Three of these wheels share the load in the fast stage of a planetary gearbox, so 6,000 are needed a year. Each meshes with a 24-tooth sun and a fixed 120-tooth internal ring, module 0.5, pressure angle 25 degrees, on an axis 18 mm from the sun's, and turns on an 8 mm pin in a drawn-cup needle bearing 12 mm outside and 10 mm long, between washers 10.6 mm apart. The pin takes up to 570 N both ways, the wheel turns on it at 1,250 rpm and at most 2,500, it runs in grease, play in each mesh should be 0.04 mm, of which the neighbour gives 0.02, and the wheels are slid into mesh blind.

To fit between a 24-tooth sun and a 120-tooth ring, the wheel needs (120 - 24) / 2 = 48 teeth. That gives 25 mm over the tips.

Each of the two meshes takes half of the pin's 570 N. On 9 mm of full tooth width the root stress is about 140 MPa, low for hardened 16MnCr5. The blank is hobbed, then case-hardened for wear.

- The teeth are 0.02 mm thin, which makes up the 0.04 mm of play.
- The width of 10.4 mm leaves 0.2 mm between the washers and covers the whole bearing.
- The bore is 11.98 mm, so the thin cup is held by a 0.02 mm press and takes its roundness from the wheel. The 5.4 mm of steel from bore to tooth root keeps it stiff.
- Both tooth ends have a 0.7 mm chamfer, so the wheel finds its mesh when nobody can see it.

The model, in build123d:

```python
"""Input planet."""

import math
from build123d import *

AXIS_HEIGHT = 60
CUP_FIT = 0.02
MODULE = 0.5
PRESSURE_ANGLE = 25
THINNING = 0.02
TOOTH_LEAD = 0.7  # chamfer on the tooth ends, by which the wheels find their mesh
RING_TEETH = 120
SUN1_TEETH = 24
PLANET1_TEETH = (RING_TEETH - SUN1_TEETH) // 2
NEEDLES1 = (8, 12, 10)
PLANET1_W = 10.4


def contours(outside, bore=None):
    """Both contours with their chamfers worked out, as lists of (diameter, z)."""
    bore = bore or [(0, outside[0][1]), (0, outside[-1][1])]
    loop, done = [*outside, *bore[::-1]], []
    for k, (d, z, *size) in enumerate(loop):
        ends = [(d, z)]
        if size:
            ends = []
            for other in (loop[k - 1], loop[(k + 1) % len(loop)]):
                part = size[0] / math.hypot((other[0] - d) / 2, other[1] - z)
                ends.append((d + (other[0] - d) * part, z + (other[1] - z) * part))
        done.append(ends)
    return sum(done[: len(outside)], []), sum(done[len(outside) :], [])[::-1]


def half_section(outside, bore=None, blends=()):
    """blends: (diameter, z, radius) of the corners that are rounded."""
    outside, bore = contours(outside, bore)
    with BuildSketch(Plane.XZ) as section:
        Polygon(*[(d / 2, z) for d, z in outside + bore[::-1]], align=None)
        for d, z, radius in blends:
            fillet(section.vertices().sort_by_distance((d / 2, z))[0], radius)
    return section.sketch


def flank(teeth, tip_d, root_d, thinning):
    """(radius, half the tooth's angle) from root to tip of the involute."""
    pressure = math.radians(PRESSURE_ANGLE)
    base = MODULE * teeth / 2 * math.cos(pressure)
    half = (math.pi / 2 - thinning / MODULE) / teeth + math.tan(pressure) - pressure
    first, last = (math.sqrt(max((d / 2 / base) ** 2 - 1, 0)) for d in (root_d, tip_d))
    rolls = [first + (last - first) * k / 4 for k in range(5)]
    return [(base * math.hypot(1, t), half - t + math.atan(t)) for t in rolls]


def toothed(teeth, tip_d, root_d, thinning):
    """A wheel's outline, with a tooth on +x."""
    side = flank(teeth, tip_d, root_d, thinning)
    pitch, root, foot, edges = 2 * math.pi / teeth, root_d / 2, side[0][1], []
    for k in range(teeth):

        def at(r, a):
            return Vector(r * math.cos(k * pitch + a), r * math.sin(k * pitch + a))

        for way in (-1, 1):
            edges.append(Edge.make_three_point_arc(*[at(r, way * a) for r, a in (side[0], side[3], side[4])]))
            if side[0][0] > root + 0.001:
                edges.append(Edge.make_line(at(root, way * foot), at(side[0][0], way * foot)))
        edges.append(Edge.make_three_point_arc(*[at(tip_d / 2, way * side[-1][1]) for way in (-1, 0, 1)]))
        edges.append(Edge.make_three_point_arc(at(root, foot), at(root, pitch / 2), at(root, pitch - foot)))
    return Face(Wire(edges))


def tip_diameter(teeth):
    return MODULE * (teeth + 2)


def gear(teeth):
    return toothed(teeth, tip_diameter(teeth), MODULE * (teeth - 2.5), THINNING)


def tooth_ends(teeth, *faces):
    """What the chamfers take off a wheel; faces: (z, the way into the wheel)."""
    tip = tip_diameter(teeth) / 2
    with BuildSketch(Plane.XZ) as corners:
        for z, way in faces:
            with Locations((tip, z)):
                Polygon((-TOOTH_LEAD, 0), (1, 0), (1, way * (TOOTH_LEAD + 1)), align=None)
    return corners.sketch


def planet_blank(teeth, needles, width):
    tip, seat = tip_diameter(teeth), needles[1] - CUP_FIT
    return [(tip, 0, TOOTH_LEAD), (tip, width, TOOTH_LEAD)], [(seat, 0, 0.3), (seat, width, 0.3)]


CENTRE_LINE = Location(Plane((0, 0, AXIS_HEIGHT), (0, 1, 0), (1, 0, 0)))


def at(x, angle=0, place=(0, 0)):
    """On the centre line at x, or at a place beside it, turned by angle."""
    return CENTRE_LINE * Pos(*place, x) * Rot(0, 0, angle)


teeth = PLANET1_TEETH
needles = NEEDLES1
width = PLANET1_W

with BuildPart() as wheel:
    extrude(gear(teeth), width, dir=(0, 0, 1))
    revolve(tooth_ends(teeth, (0, 1), (width, -1)), Axis.Z, mode=Mode.SUBTRACT)
    revolve(half_section(contours(*planet_blank(teeth, needles, width))[1]), Axis.Z, mode=Mode.SUBTRACT)

result = wheel.part
```
